Three of these gears share the load in each hip drive of a powered walking aid. They run between a sun of 9 teeth, profile shift +0.5, and a fixed ring of 78 teeth, both module 0.5 with a 20° pressure angle. Measured from the drive's axis, each gear's own axis lies at 11.0 mm.

It turns on a bought needle bearing with a drawn cup, 8 mm outside and 8 mm long. Hardened washers, 10 mm across, stand 8.1 mm apart and keep it in place. The carrier's pocket round it is 19 mm across.

At the peak, each mesh puts about 320 N on a tooth, one from the sun's side and one from the ring's. This lasts for moments; the steady load is under a third of it. Top speed is about 140 rpm on its pin. The drive is greased and closed. Yearly need: 12,000.

The ring and the axis distance settle the tooth count: 78 - 2 x 11.0 / 0.5 = 34 teeth, 18 mm over the tips. That leaves 0.5 mm all round in the pocket.

The face is 8 mm wide, the length of the needle cup, with 0.1 mm of end play between the washers. Tooth bending at the peak is about 320 / (8 x 0.5 x 0.37) = 216 MPa. It reverses, since sun and ring load opposite flanks, so the core must stay tough. I turn the gear from 16MnCr5 bar, hob it, and give it only a thin hard case; a deep one would harden teeth this small right through.

The bore is ground to 7.98 mm after hardening, for a light press on the cup. Its mouth is countersunk to 8.6 mm to lead the cup in. Almost 4 mm of steel remains between bore and tooth roots, so the gear needs no hub. The teeth are thinned for 0.03 mm of backlash.

The model, in build123d:

```python
"""Planet."""

import math
from build123d import *

TIGHT = 0.02
MODULE = 0.5
PLANET_Z = 34
BACKLASH = 0.03
PLANET_W = 8
NEEDLE_D = 8
sin, cos, tan = (lambda a, f=f: f(math.radians(a)) for f in (math.sin, math.cos, math.tan))


def polar(r, angle):
    return r * cos(angle), r * sin(angle)


def gear_flank(teeth, shift, root, tip, backlash, steps=5):
    """Radius and half angle of an involute tooth from root to tip, 20 degrees pressure angle."""
    base = MODULE * teeth / 2 * cos(20)
    involute = lambda r: math.degrees(math.sqrt((r / base) ** 2 - 1) - math.acos(base / r)) if r > base else 0
    half = math.degrees((math.pi / 2 + 2 * shift * tan(20) - backlash / MODULE) / teeth) + involute(MODULE * teeth / 2)
    start = max(root, base)
    return [(r, half - involute(r)) for r in [root] * (root < base) + [start + (tip - start) * (k / steps) ** 1.4 for k in range(steps + 1)]]


def gear_face(teeth, flank, first=0.0):
    """A spur gear's section with a tooth at the angle first."""
    edges = []
    for k in range(teeth):
        rise, fall, after = ([Vector(polar(r, first + 360 * j / teeth + turn * a)) for r, a in flank] for j, turn in ((k, -1), (k, 1), (k + 1, -1)))
        edges += [Edge.make_spline(rise), Edge.make_three_point_arc(rise[-1], polar(flank[-1][0], first + 360 * k / teeth), fall[-1]), Edge.make_spline(fall[::-1]),
                  Edge.make_three_point_arc(fall[0], polar(flank[0][0], first + 360 * (k + 0.5) / teeth), after[0])]
    return Face(Wire(edges))


PLANET_D = MODULE * (PLANET_Z + 2)

with BuildPart() as gear:
    with BuildSketch():
        add(gear_face(PLANET_Z, gear_flank(PLANET_Z, 0, PLANET_D / 2 - 2.25 * MODULE, PLANET_D / 2, BACKLASH)))
    extrude(amount=PLANET_W)
    with Locations((0, 0, PLANET_W)):
        CounterSinkHole((NEEDLE_D - TIGHT) / 2, NEEDLE_D / 2 + 0.3, counter_sink_angle=90)

result = gear.part
```
